The upper jaw of a bar clamp must slide freely on its rail, then hold by friction alone once loaded. Measure from the rail's centre and the level of the middle of your clamping face.

- Rail: 18 mm front to back, 10 mm wide, 2 mm corners, dry nickel-plated steel (friction about 0.15).
- Load: 1.96 kN upwards, 58 mm ahead.
- Opposite face: 41 to 75 mm ahead, 21 mm wide. It falls 1.5 degrees towards its tip as your jaw is pushed home, and the two should then be parallel.
- Cap: slides on from the tip, 32.5 mm deep, pocket 21.3 mm wide. Its lips pass 6 mm behind the face, 18 mm apart. Its catches stand 20.2 mm apart, 27 mm from the tip.
- Handle: a wall 17 mm behind the rail's centre.

Rods are sometimes laid along the face. 20,000 a year, damp shops.

Friction decides the eye. Two opposite edges bite on the rail, and the jaw holds if friction exceeds their height apart divided by twice the 58 mm arm. At 15.6 mm that is just under 0.14, against 0.15 available. The lower mouth is therefore milled out, 2 mm over the rail's size, up to the level of its rear edge. Work that touches only the heel, 41 mm out, would need 0.19 and may slip.

The opening is 18.2 x 10.2 mm. Its 0.2 mm of play cocks the jaw by 0.7 degrees, so the face toes in by 2.5 degrees and ends within 0.3 of parallel.

Each edge carries 7.3 kN. I drop forge the jaw in 42CrMo4 with 7 degrees of draft, mill and broach the eye, then harden and plate it. The arm is 12 mm thick.

The face is 21 mm wide and steps in to 19.5 mm for the cap's catches. A V 2 mm deep locates rods.

The model, in FreeCAD:

```python
"""Sliding jaw."""

import FreeCAD as App
import Part
from FreeCAD import Vector
from math import copysign, degrees, radians, sin, tan

RAIL_W = 18
RAIL_R = 2
RAIL_T = 10
PAD_TIP, PAD_L = -75, 34
PAD_MIDDLE = PAD_TIP + PAD_L / 2
PAD_W, PAD_T, VEE_DEPTH = 21, 6, 2
NOSE_W, WELD_LEG = 13, 2  # the opposite jaw takes the same cap: its width behind its face, and the fillet weld along each side there
STEP_AT, STEP_L, HEEL_W = 26, 1.7, 19.5  # the face's sides step in, and the cap's barbs snap in behind
PAD_STEP = [(STEP_AT, PAD_W / 2), (STEP_AT + STEP_L, HEEL_W / 2, 4)]
UPPER_TILT = 2.5
TOE_IN = App.Placement(Vector(0, 0, 0), App.Rotation(Vector(0, 1, 0), -UPPER_TILT), Vector(PAD_MIDDLE, 0, 0))
CAP_SLOT = NOSE_W + 2 * (WELD_LEG + 0.5)  # the cap's lips pass outside the opposite jaw's welds, and so stand this far apart here too
ARM_OUTLINE = [(-72, 0.5), (-70.5, 20, 11), (-18, 30.7, 6), (-12, 27), (-12, 12.5), (-30.5, 10, 8), (-40, 0.5)]
PAD_BOSS = [(PAD_TIP, -2, 2), (PAD_TIP + PAD_L, -2, 2), (PAD_TIP + PAD_L, 9), (PAD_TIP + 5, 9), (PAD_TIP, 7.5, 2)]  # as forged, under the cap
ARM_BEVEL = [(-30, 6, 10), (-18, 6, 20), (-18, 3.5, 12)]  # x, y, z: the facet under the arm, ahead of the eye's shoulder
EYE_ROWS = [(-30, 17, 27.5, 5), (-18.5, 15.5, 30.6, 7), (-15.5, 11.5, 31.2, 11), (12.5, 15.3, 30, 11), (15.5, 20.5, 26.5, 7), (16.2, 21.5, 25.5, 1.5)]  # x, bottom, top, half width
EYE_RIDGE, EYE_SLOPE = 23.5, 14
MOUTH_Z, MOUTH_OVER, MOUTH_R = 15.3, 2, 4.1  # the sloping lower mouth is milled level with its rear edge: the eye bears over 15.6, and locks from a friction of 0.14
ARM_T, ARM_R, ARM_COVE, EYE_PLAY, FORGE_DRAFT, FORGE_STOCK = 12, 1.5, 2, 0.2, 7, 1
THROUGH = 40  # long enough to cut through any piece

SIDE_PLANE = App.Rotation(Vector(1, 0, 0), 90)  # x along X, y along Z
CROSS_PLANE = App.Rotation(Vector(1, 1, 1), 120)  # x along Y, y along Z


def outline(place, corners, inset=0):
    """The edges of the closed wire through the corners, each rounded by its radius.

    An inset moves the sides of an anticlockwise outline inwards.
    """
    points, ends = [Vector(*c[:2]) for c in corners], []
    for k, (at, corner) in enumerate(zip(points, corners)):
        back = (points[k - 1] - at).normalize()
        on = (points[(k + 1) % len(points)] - at).normalize()
        half_angle, turn = back.getAngle(on) / 2, on.cross(back).z
        radius = sum(corner[2:])
        if radius:
            radius -= copysign(inset, turn)
        at = at + (back + on) * (inset / turn)
        reach = radius / tan(half_angle)
        middle = at + (back + on).normalize() * (radius / sin(half_angle) - radius)
        ends.append([place.multVec(p) for p in (at + back * reach, middle, at + on * reach)] + [radius])

    edges, last = [], ends[-1][2]
    for start, middle, end, radius in ends:
        edges.append(Part.LineSegment(last, start).toShape())
        if radius:
            edges.append(Part.Arc(start, middle, end).toShape())
        last = end
    return edges


def mirrored(side):
    """The corners of one side, and those of the other."""
    return side + [(-y, *rest) for y, *rest in side[::-1] if y]


def slab(corners, width, draft, edge=0):
    """An anticlockwise outline on the side plane, made solid to both sides."""
    middle = outline(App.Placement(Vector(0, 0, 0), SIDE_PLANE), corners)
    faces = []
    for y in (-width / 2, width / 2):
        rim = outline(App.Placement(Vector(0, y, 0), SIDE_PLANE), corners, width / 2 * tan(radians(draft)))
        faces.append(Part.Face(Part.Wire(rim)))
        for low, high in zip(middle, rim):
            a, b = [v.Point for v in low.Vertexes]
            c, d = [v.Point for v in high.Vertexes]
            if isinstance(low.Curve, Part.Circle):
                angle = degrees(low.LastParameter - low.FirstParameter)
                faces.append(Part.makeLine(a, c).revolve(low.Curve.Center, low.Curve.Axis, angle))
            else:
                faces.append(Part.Face(Part.makePolygon([a, b, d, c, a])))
    part = Part.Solid(Part.Shell(faces))
    if edge:
        part = part.makeFillet(edge, [e for e in part.Edges if abs(abs(e.CenterOfMass.y) - width / 2) < 1e-5])
    return part


def vee():
    """The V-recess for round work along a jaw face."""
    reach = PAD_L + 8
    corners = [(VEE_DEPTH, 0), (0, VEE_DEPTH), (-VEE_DEPTH, 0), (0, -VEE_DEPTH), (VEE_DEPTH, 0)]
    square = Part.makePolygon([Vector(-reach, y, z) for y, z in corners])
    return Part.Face(square).extrude(Vector(2 * reach, 0, 0))


def jaw_forging():
    """The sliding jaw as it leaves the dies, with stock on the face and its sides."""
    arm, half, slope = ARM_T / 2, PAD_W / 2 + FORGE_STOCK, tan(radians(FORGE_DRAFT))
    side = [(half, -PAD_T), (half, PAD_T - (half - CAP_SLOT / 2) * slope, 1), (arm, PAD_T + (CAP_SLOT / 2 - arm) * slope, ARM_COVE), (arm, 2 * PAD_T)]
    section = Part.Wire(outline(App.Placement(Vector(0, 0, 0), CROSS_PLANE), mirrored(side)))
    pad = Part.Face(section).extrude(Vector(PAD_TIP - 1, 0, 0))
    pad = pad.common(slab(PAD_BOSS, 2 * half + 1, FORGE_DRAFT))
    pad.Placement = TOE_IN

    bevelled = slab(ARM_OUTLINE[::-1], ARM_T, FORGE_DRAFT, ARM_R)
    for way in (1, -1):
        a, b, c = (Vector(x, way * y, z) for x, y, z in ARM_BEVEL)
        normal = (c - a).cross(b - a) * way
        facet = Part.makeBox(2 * THROUGH, 2 * THROUGH, THROUGH, Vector(-THROUGH, -THROUGH, -THROUGH))
        facet.Placement = App.Placement(a, App.Rotation(b - a, normal.cross(b - a), normal, "ZXY"))
        bevelled = bevelled.cut(facet)

    sections = []
    for x, bottom, top, half in EYE_ROWS:
        crown, r = half * slope, min(top - bottom, 2 * half) / 10
        upper, lower = [(half - abs(z - EYE_RIDGE) * tan(radians(EYE_SLOPE)), z, r) for z in (top - crown, bottom + crown)]
        corners = mirrored([(0, bottom), lower, (half, EYE_RIDGE, 2 * r), upper, (0, top)])
        sections.append(Part.Wire(outline(App.Placement(Vector(x, 0, 0), CROSS_PLANE), corners)))
    eye = Part.makeLoft(sections, True, True)
    return eye.fuse(bevelled).fuse(pad)


def post(length, width, height, radius):
    """An upright block about the Z axis, with its upright edges rounded."""
    block = Part.makeBox(length, width, height, Vector(-length / 2, -width / 2, 0))
    upright = [e for e in block.Edges if abs(e.tangentAt(e.FirstParameter).z) > 0.9]
    return block.makeFillet(radius, upright)


below_face = Part.makeBox(
    3 * THROUGH, 2 * THROUGH, THROUGH, Vector(PAD_MIDDLE - 1.5 * THROUGH, -THROUGH, -THROUGH)
)
below_face.Placement = TOE_IN

# the sides of the face
face_sides = Part.Face(Part.Wire(outline(
    App.Placement(Vector(PAD_TIP, 0, 0), App.Rotation()),
    [(-1, PAD_W), (-1, PAD_W / 2), *PAD_STEP, (PAD_L + 1, HEEL_W / 2), (PAD_L + 1, PAD_W)],
))).extrude(Vector(0, 0, PAD_T + 1))
face_sides = face_sides.fuse(face_sides.mirror(Vector(0, 0, 0), Vector(0, 1, 0)))
face_sides.Placement = TOE_IN

groove = vee()
groove.Placement = TOE_IN * App.Placement(Vector(PAD_TIP, 0, 0), App.Rotation())

rail = post(RAIL_W + EYE_PLAY, RAIL_T + EYE_PLAY, THROUGH, RAIL_R)
mouth = post(RAIL_W + MOUTH_OVER, RAIL_T + MOUTH_OVER, MOUTH_Z, MOUTH_R)

result = jaw_forging().cut(below_face).cut(face_sides).cut(groove).cut(rail).cut(mouth)
result = result.removeSplitter()
Part.show(result)
```
